On a steerable robot chassis, each motor cable passes close to a tyre. It must be held tight against the end of the frame's cage. A bought rubber-lined clamp grips the cable; this part carries the clamp.

- The frame member is a 30 × 30 mm tube. Its outer vertical face is the datum for depth, its top for height.
- The cable is 11 mm in diameter and runs along the tube, with its centre 39 mm up and 1.5 mm behind the datum face.
- The clamp reaches 7.5 mm below the cable's centre. Its flat foot needs a seat 4 mm in front of the datum face, and an M4 screw 19 mm up, driven from the front.
- A snagged cable may pull with 50 N.
- The tube is steel. The part stays on it for good and is exposed to mud. Four per chassis make 400 a year.

The clamp's seat lies 4 mm in front of the tube's face, so a flat 4 mm plate welded to that face puts it in the right place without a bend. Mild steel S235 welds easily to the frame.

The plate is 20 mm wide and 50 mm tall. Its lower 22 mm overlaps the tube for welding. Its top stops 28 mm above the tube, 3.5 mm below the clamp's ring, so the cable can sit over the plate and not in front of it.

A 50 N pull at the cable, 39 mm above the tube, makes about 2 N m. Across 20 × 4 mm that is 37 MPa.

The M4 hole is tapped in the plate, since a nut behind it would be awkward to reach. Corners have a 4 mm radius. The tab is laser-cut, tumbled, and painted after welding.

The part in build123d (millimetres):

```python
"""Cable tab. The origin lies in the plane of the tube's outer face, level with the cable; Y points up, and Z out from the face."""

from build123d import *

CAGE_H = 255
TOP = 580
BOTTOM = TOP - CAGE_H
TAB_T = 4
GRIP_Z = 394
GRIP_SCREW = (0, -20)


def outline(corners, plane=Plane.XY):
    """A closed sketch through corners (x, y), rounded where a corner is (x, y, radius)."""
    with BuildSketch(plane) as sketch:
        Polygon(*[corner[:2] for corner in corners], align=None)
        for x, y, radius in (corner for corner in corners if len(corner) == 3):
            fillet(sketch.vertices().sort_by_distance((x, y, 0))[0], radius)
    return sketch.sketch


def circles(centres, diameter, plane=Plane.XY):
    with BuildSketch(plane) as sketch:
        with Locations(*centres):
            Circle(diameter / 2)
    return sketch.sketch


def oblong(x0, y0, x1, y1, radius=0, plane=Plane.XY):
    return outline([(x, y, radius) if radius else (x, y) for x, y in ((x0, y0), (x1, y0), (x1, y1), (x0, y1))], plane)


with BuildPart() as tab:
    extrude(oblong(-10, BOTTOM + 8 - GRIP_Z, 10, GRIP_SCREW[1] + 9, 4), TAB_T)
    extrude(circles([GRIP_SCREW], 4), TAB_T, mode=Mode.SUBTRACT)

result = tab.part
```
